Technicians change fans in a running rack server from above, so its rear roof must slide back and lift off without tools. Design the roof sheet. x is from the middle, y back from the rack's mounting face, z up from the underside.
- Side walls: outer faces at x = ±217.5, ending at y = 735.8. Screw heads on them reach up to z = 151.
- Rear panel between them: rear face at y = 735.8, top at z = 173.8, reaching to x = ±212.8.
- Fixed roof ahead ends at y = 163, top at z = 176. Nothing may rise above 177.
- Six guide pins with 3 mm tails, at y = 285, 480 and 670, z = 166.5, point inward into slots in the walls. Travel is 20 mm.
- Two latch springs underneath at x = ±166, each on 3 mm countersunk rivets at y = 197.5 and 208. Their 12 mm buttons, at y = 173, are pressed from above.
- A foam strip, 6 mm wide, is glued underneath at y = 225.
- Rack posts stand at x = ±225.
- 3,000 a year.

One sheet does it: 1 mm galvanised steel, turret-punched and bent, as 3,000 a year does not ask for a press tool this large.

The top lies at z = 176, flush with the roof ahead and 0.3 mm behind it. The skirts clear the walls by 0.2 mm a side, so the cover slides without rubbing, and end at z = 161, above the screw heads. At the rear a 9 mm flange closes over the rear panel with 0.2 mm to spare; it ends at x = ±215.2, between the side walls.

Pin and rivet holes are countersunk from outside, so the tails and heads finish flush and nothing catches on the rack or the server above. Each button has a 13 mm hole, 0.5 mm clear all round, and a ring of 16 small raised dots marks it.

Eleven sunk louvres lie in a row at y = 196, clear of the flat band that the foam needs.

The part in FreeCAD (millimetres):

```python
"""Cover."""

import math

import FreeCAD as App
import Part
from FreeCAD import Vector

WIDTH, DEPTH, HEIGHT = 437, 737, 176
T = 1
BEND_R = 1.2
TOP = HEIGHT - T  # underside of the top
SKIRT_Z, SEAM_Z = 161, 166.5  # lower edge of the skirts; height of the pins
STUD_TAIL = 3
STUD_SINK = 4.2
COVER_Y = 163
SEAM = 0.3
LOUVRE_XS, LOUVRE_Y = [-193, *range(-128, 129, 32), 193], 196
LOUVRE_L, LOUVRE_W, LOUVRE_H = 28, 7, 2.4
LATCH_X, BUTTON_Y, BUTTON_D, LATCH_RIVET_YS = 166, 173, 12, (197.5, 208)
DOT_D, DOT_H, DOT_RING, DOT_COUNT = 1.5, 0.2, 8.2, 16
COVER_PIN_YS = (285, 480, 670)
SIDES = (-1, 1)


def span(middle, size):
    return middle - size / 2, middle + size / 2


def rounded_block(xs, ys, zs, selected, r):
    """Block between the given limits, with the selected edges rounded."""
    block = Part.makeBox(xs[1] - xs[0], ys[1] - ys[0], zs[1] - zs[0], Vector(xs[0], ys[0], zs[0]))
    return block.makeFillet(r, [e for e in block.Edges if selected(e.CenterOfMass)])


def top_channel(ends, half):
    def bends(c):
        return c.z > TOP - T / 2 and abs(c.x) > half / 2

    outer = rounded_block((-half, half), ends, (SKIRT_Z, HEIGHT), bends, BEND_R + T)
    inner = rounded_block((T - half, half - T), ends, (SKIRT_Z, TOP), bends, BEND_R)
    return outer.cut(inner)


def rear_lip(ends):
    def bend(c):
        return c.z > TOP - T / 2 and c.y > DEPTH - 2 * T

    outer = rounded_block(ends, (DEPTH - 6, DEPTH), (HEIGHT - 9, HEIGHT), bend, BEND_R + T)
    inner = rounded_block(ends, (DEPTH - 6, DEPTH - T), (HEIGHT - 9, TOP), bend, BEND_R)
    return outer.cut(inner)


def button_dots(side, z):
    """A ring of dots round a button."""
    dots = []
    for i in range(DOT_COUNT):
        a = 2 * math.pi * i / DOT_COUNT
        centre = Vector(side * LATCH_X + DOT_RING * math.cos(a), BUTTON_Y + DOT_RING * math.sin(a), z)
        dots.append(Part.makeCylinder(DOT_D / 2, DOT_H, centre))
    return dots


def countersunk_hole(d, sink_d, point, direction):
    """Cutter for a hole through the sheet with a 90 degree countersink."""
    hole = Part.makeCylinder(d / 2, T, point, direction)
    return hole.fuse(Part.makeCone(sink_d / 2, 0, sink_d / 2, point, direction))


def prism(points, direction):
    return Part.Face(Part.makePolygon(points + points[:1])).extrude(direction)


half, w, l, h = WIDTH / 2 + 0.2, LOUVRE_W / 2, LOUVRE_L / 2, LOUVRE_H
cover = top_channel((COVER_Y + SEAM, DEPTH - 3.5), half).fuse(rear_lip(span(0, 2 * half - 7)))

# a wedge that deepens towards the rear, with ends at 45 degrees
louvre = prism(
    [Vector(-LOUVRE_L, -w, 0), Vector(-LOUVRE_L, w, 0), Vector(-LOUVRE_L, w, -h)],
    Vector(2 * LOUVRE_L, 0, 0),
).common(
    prism(
        [Vector(-l, -LOUVRE_W, 0), Vector(l, -LOUVRE_W, 0), Vector(0, -LOUVRE_W, -l)],
        Vector(0, 2 * LOUVRE_W, 0),
    )
)
for x in LOUVRE_XS:
    cover = cover.fuse(louvre.translated(Vector(x, LOUVRE_Y, TOP)))
    cover = cover.cut(louvre.translated(Vector(x, LOUVRE_Y, HEIGHT)))

down = Vector(0, 0, -1)
for side in SIDES:
    cover = cover.cut(
        Part.makeCylinder((BUTTON_D + 1) / 2, 2 * T, Vector(side * LATCH_X, BUTTON_Y, HEIGHT), down)
    )
    cover = cover.multiFuse(button_dots(side, HEIGHT)).cut(button_dots(side, TOP))
    for y in LATCH_RIVET_YS:
        cover = cover.cut(countersunk_hole(3.1, 4.5, Vector(side * LATCH_X, y, HEIGHT), down))
    for y in COVER_PIN_YS:
        cover = cover.cut(
            countersunk_hole(STUD_TAIL + 0.1, STUD_SINK, Vector(side * half, y, SEAM_Z), Vector(-side, 0, 0))
        )

result = cover.removeSplitter()
Part.show(result)
```
